A servo swings the throwing head of a table tennis robot through this toothed part, which sits on the head's upright pivot pin.

- Datum: the pin's axis; heights from the fixed deck that the pin comes through. From about 12 behind the axis the deck rises, by up to 0.3 under this part.
- Pin: 10 mm across up to a shoulder at 0.3. Above that a key 9 across with two flats 7 apart, up to 7.8. The flats run left to right. A 2.9 mm tapping screw with a 9 mm washer goes into the top and must clamp this part.
- Driving pinion: nylon, 17 teeth, module 1.25, 20 degrees, 31.9 behind the axis, teeth from height 1.0 to 8.8.
- Travel: 25 degrees each way; the servo should turn twice as far.
- Torque at the pin: 0.6 N m steady, 1.8 N m peak.
- Dry, quiet, little play; 4,000 a year.

Twice the pinion's 17 teeth makes 34, which also fits the centre distance. The head swings only 50 degrees in all, so I keep nine teeth, about 95 degrees of the circle. At either end of travel there are still teeth beyond the one in mesh.

Moulded acetal runs dry against the nylon pinion. The toothed part is 7 mm thick and runs 1 mm clear of the deck at the pin, and still 0.7 where the deck rises. Only the hub, 14 across, reaches 0.7 lower, onto the pin's shoulder. Its top stands at 8.0, 0.2 above the key, so the washer clamps the sector and not the pin.

The bore follows the key's flats with 0.03 mm of play a side, because any slack there shows at the head.

At 1.8 N m a tooth carries 85 N. With a lever of 2.6 mm and a root 2.27 thick and 7 wide, that is about 37 MPa. Sharp corners at the roots would about double it to 74 MPa, past acetal's yield of some 65. So the roots have a radius of 0.4 mm, which clears the pinion's tips and keeps the peak to about 1.4 times the 37, or 52 MPa. Between hub and rim a pocket thins the plate to 3 mm, so the thick middle does not sink and pull the teeth out of shape.

The model, in FreeCAD:

```python
"""Pan sector. Origin on the pin's axis at the plate's underside, 1.0 above the deck; y runs to the rear, z up.

BORE_Z, SECTOR_Z, SECTOR_SEAT and the deck's heights are counted from the robot's feet.
"""

import FreeCAD as App
import Part
from FreeCAD import Vector
import math

DRAFT = 1
FINE_DRAFT = 0.6  # the hub's foot; the bore and the teeth have none
BACKLASH = 0.3
ROOT_ROUND = 0.4  # radius at the teeth's roots; sharp corners would yield at the peak torque
BORE_Z = 461
YOKE_H = 32
PAN_PIN = 10
PAN_KEY = 7
PAN_PLAY = 0.3
DECK_LOW, DECK_T = BORE_Z + YOKE_H + PAN_PLAY, 3
PAN_MODULE, SECTOR_TEETH = 1.25, 34
SECTOR_Z = 497.3
SECTOR_W = 7


def sin(angle):
    return math.sin(math.radians(angle))


def cos(angle):
    return math.cos(math.radians(angle))


def tan(angle):
    return math.tan(math.radians(angle))


def polar(radius, angle):
    return Vector(radius * cos(angle), radius * sin(angle), 0)


def arc_band(r0, r1, start, z0, z1, draft):
    """Part of a ring, from the angle start to its mirror image; it narrows by the draft from z0 down to z1."""
    depth = z0 - z1
    inset = depth * tan(draft)
    base = Vector(0, 0, z1)
    ring = Part.makeCone(r1 - inset, r1, depth, base).cut(Part.makeCone(r0 + inset, r0, depth, base))
    reach = 2 * r1
    profile = Part.makePolygon([
        Vector(0, inset, z1),
        Vector(0, reach, z1),
        Vector(0, reach, z0),
        Vector(0, 0, z0),
        Vector(0, inset, z1),
    ])
    origin, axis = Vector(0, 0, 0), Vector(0, 0, 1)
    right = Part.Face(profile).extrude(Vector(reach, 0, 0))
    left = Part.Face(profile).extrude(Vector(-reach, 0, 0))
    return ring.common(right.rotated(origin, axis, start)).common(left.rotated(origin, axis, -start))


def gear_outline(module, teeth, middles):
    """Involute teeth of 20 degrees with rounded roots at the angles middles, from mid-gap to mid-gap."""
    pitch_r = module * teeth / 2
    base_r, root_r, tip_r = pitch_r * cos(20), pitch_r - 1.25 * module, pitch_r + module
    start_r = root_r + ROOT_ROUND

    def half_tooth(radius):
        pressure = math.acos(base_r / radius)
        return math.degrees((math.pi * module - BACKLASH) / (4 * pitch_r) + tan(20) - math.radians(20) - math.tan(pressure) + pressure)

    flank = [(r, half_tooth(r)) for r in (start_r, (2 * start_r + tip_r) / 3, tip_r)]
    heel = [(root_r + ROOT_ROUND * (1 - sin(a)), flank[0][1] + math.degrees(ROOT_ROUND * (1 - cos(a)) / root_r)) for a in (0, 45, 90)]  # from the flank down to the root
    half_gap = 180 / teeth
    gap_r = root_r * cos(half_gap - heel[-1][1])

    edges = []
    last = polar(gap_r, middles[0] - half_gap)
    for middle in middles:
        heel_up = [polar(r, middle - a) for r, a in reversed(heel)]
        flank_up = [polar(r, middle - a) for r, a in flank]
        flank_down = [polar(r, middle + a) for r, a in reversed(flank)]
        heel_down = [polar(r, middle + a) for r, a in heel]
        edges += [
            Part.LineSegment(last, heel_up[0]).toShape(),
            Part.Arc(*heel_up).toShape(),
            Part.Arc(*flank_up).toShape(),
            Part.LineSegment(flank_up[-1], flank_down[0]).toShape(),
            Part.Arc(*flank_down).toShape(),
            Part.Arc(*heel_down).toShape(),
        ]
        last = heel_down[-1]
    edges.append(Part.LineSegment(last, polar(gap_r, middles[-1] + half_gap)).toShape())
    return edges


DECK_TOP = DECK_LOW + DECK_T


def pan_key(play):
    r = PAN_PIN / 2 - 0.5 + play
    y = PAN_KEY / 2 + play
    x = math.sqrt(r**2 - y**2)
    return Part.Face(Part.Wire([
        Part.Arc(Vector(x, -y, 0), Vector(r, 0, 0), Vector(x, y, 0)).toShape(),
        Part.LineSegment(Vector(x, y, 0), Vector(-x, y, 0)).toShape(),
        Part.Arc(Vector(-x, y, 0), Vector(-r, 0, 0), Vector(-x, -y, 0)).toShape(),
        Part.LineSegment(Vector(-x, -y, 0), Vector(x, -y, 0)).toShape(),
    ]))


SECTOR_SEAT = DECK_TOP + PAN_PLAY

half = 4.5 * 360 / SECTOR_TEETH
hub_r = 7.5

# Nine teeth, closed around the back of the hub
outline = gear_outline(PAN_MODULE, SECTOR_TEETH, [90 + 360 * k / SECTOR_TEETH for k in range(-4, 5)])
first = outline[0].Vertexes[0].Point
last = outline[-1].Vertexes[-1].Point
hub_start, hub_end = polar(hub_r, 90 + half), polar(hub_r, 90 - half)
outline += [
    Part.LineSegment(last, hub_start).toShape(),
    Part.Arc(hub_start, Vector(0, -hub_r, 0), hub_end).toShape(),
    Part.LineSegment(hub_end, first).toShape(),
]
sector = Part.Face(Part.Wire(outline)).extrude(Vector(0, 0, SECTOR_W))

sector = sector.cut(arc_band(8, 17.2, 55, SECTOR_W, 3, DRAFT))

foot_z = SECTOR_SEAT - SECTOR_Z
foot = Part.makeCone(7, 7 - foot_z * tan(FINE_DRAFT), -foot_z, Vector(0, 0, foot_z))
sector = sector.fuse(foot).removeSplitter()

bore = pan_key(0.03).extrude(Vector(0, 0, SECTOR_W - foot_z))
bore.translate(Vector(0, 0, foot_z))
sector = sector.cut(bore)

result = sector
Part.show(result)
```
